- Carries the snap motion of a fuse switch's drive to its contact rotors, and insulates the drive from them.
- X lies along this shaft's axis, to the right. The handle shaft, 14.2 mm thick there, crosses it at X 0 at right angles and stays in place while this shaft swings ±22.5°. Dogs on it, 20.6 mm across, turn 10.5 to 14.3 mm behind this axis. Further forward it has a stop tooth that reaches 13.5 mm to one side, and this shaft is put on over it from the front.
- Bearings: split bores in two 2 mm walls, 26.3 mm at X -18.5 to -16.5 and 19.8 mm at X 16.5 to 18.5. The walls also hold it endways.
- Drive: a cam on the handle shaft pushes sideways at X 13.1, 16.5 mm behind this axis.
- If contacts weld, a finger on the handle shaft meets this shaft at the same X, 14 mm behind the axis, with about 310 N (4.5 N m at 14.7 mm).
- Output: the first rotor's socket, from X 18.6, 6.5 mm deep. Eight slots, 14.25 mm root, 19.45 mm outside, 3.25 mm wide; two opposite ones are 4.65 mm, at right angles to the drive point.
- Flame-resistant; 10,000 cycles; 30,000 a year.

Two shafts have to cross on the same level, so this one is built round a window.

- **Window:** 21.4 mm long and 16.1 mm high at the axis, flaring by 22.5° to both sides. At either end of the swing its face lies parallel to the handle shaft, about 0.3 mm away. Its length clears the handle shaft's dogs. It also lets the stop tooth through while this shaft is held 3 mm towards the tooth's side, as the tooth and half the handle shaft take up 13.5 + 7.1 = 20.6 mm. A crossbar above and one below join the two ends of this shaft. The drive's torque doesn't pass through them, as the peg and the first rotor are both to the right of the window; only a module coupled on the left would load them with torque.
- **Peg:** it tapers like a gear tooth, from 8.6 to 4.8 mm, so it is thickest where bending is greatest. The welded-contact load gives 310 / 32 = 10 MPa of shear near its root, with bending on top; forcing by hand still needs a test.
- **Journals:** 26 and 19.5 mm. A shoulder inside each wall, with 0.2 mm of play, stops the shaft moving endways.
- **Spline:** eight teeth, 5.8 mm long, two of them 4.4 mm wide to match the wide slots. The left end has a matching socket.

Injection-moulded PA6-GF30 V0 insulates and gives all this in one piece. The mould parts along the axis, and a slide forms each spline.

The part in CadQuery (millimetres):

```python
"""Working shaft. Along X, with its peg toward -Z; the handle shaft passes between its two crossbars."""

from math import radians, tan
import cadquery as cq

FRAME_W = 37
DRAFT = 0.6
SWING = 45
RING_D, SPLINE_D, SPLINE_ROOT, SPLINE_L, KEY_W, TOOTH_W = 26, 19.5, 14, 5.8, 4.4, 3
PEG_X = 13.1


def spline(x, length, play=0):
    """The coupling between modules: eight teeth, two of them wider as keys."""
    plane = cq.Workplane("YZ", origin=(x, 0, 0))
    solid = plane.circle((SPLINE_ROOT + play) / 2).extrude(length, taper=DRAFT)
    for k in range(4):
        bar = plane.rect(RING_D, (TOOTH_W if k else KEY_W) + play).extrude(length, taper=DRAFT)
        solid = solid.union(bar.rotate((0, 0, 0), (1, 0, 0), 45 * k))
    tips = plane.circle((SPLINE_D + play) / 2 - 0.15).extrude(length, taper=DRAFT)
    return solid.intersect(tips)


w, r = FRAME_W / 2, RING_D / 2
shaft = (
    cq.Workplane("XY")
    .polyline([(-w, 5.6), (-w, r), (-16.3, r), (-16.3, r + 1), (-14, r + 1), (-12, r - 1), (15.4, r - 1),
               (15.4, 11), (16.3, 11), (16.3, SPLINE_D / 2), (w, SPLINE_D / 2), (w, 5.6)])
    .close()
    .revolve(360, (0, 0, 0), (1, 0, 0))
)

shaft = shaft.union(spline(w, SPLINE_L))
shaft = shaft.cut(spline(-w, w - 12.3, 0.25))
bore = (
    cq.Workplane("ZY", origin=(w + SPLINE_L, 0, 0))
    .circle(11.6 / 2)
    .extrude(w + SPLINE_L - 10, taper=DRAFT)
)
shaft = shaft.cut(bore)

z = r + 1
window = (
    cq.Workplane("XY")
    .rect(21.4, 16.1)
    .workplane(offset=z)
    .rect(21.4 + z / 40, 16.1 + 2 * z * tan(radians(SWING / 2)))
    .loft(ruled=True)
)
shaft = shaft.cut(window).cut(window.mirror("XY"))

# the peg tapers like a gear tooth
peg = (
    cq.Workplane("XY", origin=(PEG_X, 0, -20))
    .slot2D(4.8, 4.3, 90)
    .workplane(offset=20 + 2 - r)
    .slot2D(8.6, 4.5, 90)
    .loft(ruled=True)
)

result = shaft.union(peg)
```
